The front panel of a laboratory hotplate needs a face that keeps liquid out of its display and two keys. Datum: the middle of the panel's straight rear edge, u to the right, v up the slope, heights from the bonding surface.

- The panel's face is 140 wide. Its sides run to v = −62.2 and its front edge bows out to v = −74.
- A display shows through a 64.5 × 20.5 window centred at (−28.3, −26.5).
- Key switches at (−35.5, −51.6) and (−12.5, −51.6): Ø3.3 stems, tops at height 0.4, travel 0.3, 1.6 N each. A gloved finger must find them. Lamps shine up round each key, within Ø13.
- A knob's collar, Ø10.7 at its foot, stands up at (45, −28.4).
- Wiped daily with 70% ethanol.
- 8,000 a year.

Ethanol would creep into any seam round a key or window, so one unbroken sheet covers all three. It is 0.25 mm polyester with a hard coat, which bears alcohol and flexes many times. A smoke tint lets display and lamps show through but hides what is unlit.

Each key is a hollow pillow, formed hot, Ø13 at its foot, Ø11 on top and 0.4 high. Its underside just meets the stem, so there is no slack before the switch moves. At full travel 0.1 mm is still free beneath it. The flank slopes over 1 mm, which lets the sheet leave its tool and gives the finger an edge to feel.

After forming, the outline and the knob's hole are routed. The film stops 0.2 mm inside the panel's nominal edge, where a wiping cloth is less likely to lift it. The Ø11.4 hole leaves 0.35 mm round the collar.

The model, in build123d:

```python
"""Film. One unbroken foil over window and keys; each key is a pillow embossed over its switch's stem.

z = 0 is the flat sheet's outer face; the bonding surface, its underside, is at z = -0.25."""

from math import atan, degrees, radians, tan
from build123d import *

PANEL_HALF_W = 70
PANEL_SIDE_V = -62.2
PANEL_NOSE_V = -74
FILM_T = 0.25
KEYS = [(-35.5, -51.6), (-12.5, -51.6)]
KEY_D = 13
KEY_RISE = 0.4
KEY_SLOPE = 1
KNOB_AT = (45, -28.4)
KNOB_COLLAR_D = 10.6
FILM_EDGE, FILM_R, FILM_KNOB_HOLE = 0.2, 0.8, KNOB_COLLAR_D + 0.8
UP = (Align.CENTER, Align.CENTER, Align.MIN)


def peg(places, d, z0, z1, draft=1.0):
    """Round bosses or core pins, d across at z0, widening toward z1."""
    with BuildPart() as pegs:
        with Locations(*[Pos(x, y, z0) * Rot(0, 180 * (z1 < z0), 0) for x, y in places]):
            Cone(d / 2, d / 2 + abs(z1 - z0) * tan(radians(draft)), abs(z1 - z0), align=UP)
    return pegs.part


def bowed(half_w, rear, corner, nose, inset=0, r=0):
    """An outline with straight sides and rear and a bowed front."""
    with BuildSketch() as outline:
        with BuildLine():
            Polyline((half_w, corner), (half_w, rear), (-half_w, rear), (-half_w, corner))
            ThreePointArc((-half_w, corner), (0, nose), (half_w, corner))
        make_face()
        if inset:
            offset(amount=-inset, kind=Kind.INTERSECTION)
        if r:
            fillet(outline.vertices(), r)
    return outline.sketch


def panel_plan(inset, r, setback=0):
    return bowed(PANEL_HALF_W, 0, PANEL_SIDE_V + setback, PANEL_NOSE_V + setback, inset, r)


def key_pillows(w):
    return peg(KEYS, KEY_D - 2 * KEY_SLOPE, w + KEY_RISE, w, degrees(atan(KEY_SLOPE / KEY_RISE)))


def film_outline():
    with BuildSketch() as outline:
        add(panel_plan(FILM_EDGE, FILM_R))
        with Locations(KNOB_AT):
            Circle(FILM_KNOB_HOLE / 2, mode=Mode.SUBTRACT)
    return outline.sketch


with BuildPart() as film:
    extrude(film_outline(), FILM_T, dir=(0, 0, -1))
    add(key_pillows(0))
    add(key_pillows(-FILM_T), mode=Mode.SUBTRACT)

result = film.part
```
